- Clamps a tailstock to a grinder's table, and first lines it up by bearing on one wall of the slot.
- Datum: the table's surface.
- Slot: throat 14.0 to 14.3 wide and 15 deep, over a chamber 23 wide and 9 high. Two keys hang 6 deep in the same throat.
- Foot: Ø13.5 hole, top seat 32 up; then a 2.4 washer and an M12 nut, 10.8 high.
- Thumb screw: a Ø8 nose pushes sideways with 250 N, 14 up. It must not bear on thread.
- Nut torque 20 N m, about 8 kN of tension. The bolt must not turn with the nut.
- 300 a year; coolant and grit.

The thumb screw settles this bolt. Its nose covers heights 10 to 18, and a stock T-bolt's longer thread would lie there. So I make the bolt, with only 27 mm of M12 thread, starting 21 above the table.

Measured from the top of the head, the shank is 63 mm long and ends 48 above the table. The nut's top is at 45.2, so it has full thread.

The head is 22 mm square and 8 high, to slide along the chamber. Above it a 13.7 mm square neck, 6 high, enters both throats. It stops the bolt from turning and gives a flat face against the slot's wall. It ends 9 below the table, 3 clear of the keys.

At 8 kN the thread's 84 mm² carries 95 MPa. C45, hardened and tempered to class 8.8, has ample margin. The bolt is turned from square bar, so only the neck needs milling, and then blackened.

The model, in build123d:

```python
"""T-bolt. Origin on the head's lower face, 23 below the table's surface; the shank points to +z."""

from build123d import *

BREAK = 0.5  # fillet at the shank's root; the end's chamfer is twice this
BOLT_D = 12
BOLT_L = 63
T_HEAD, T_HEAD_H, T_NECK, T_NECK_H = 22, 8, 13.7, 6
UP = (Align.CENTER, Align.CENTER, Align.MIN)

with BuildPart() as bolt:
    Cylinder(BOLT_D / 2, T_HEAD_H + BOLT_L, align=UP)
    chamfer(bolt.edges().sort_by(Axis.Z)[-1], 2 * BREAK)
    Box(T_HEAD, T_HEAD, T_HEAD_H, align=UP)
    Box(T_NECK, T_NECK, T_HEAD_H + T_NECK_H, align=UP)
    fillet(bolt.edges().filter_by(GeomType.CIRCLE).sort_by(Axis.Z)[0], BREAK)

result = bolt.part
```
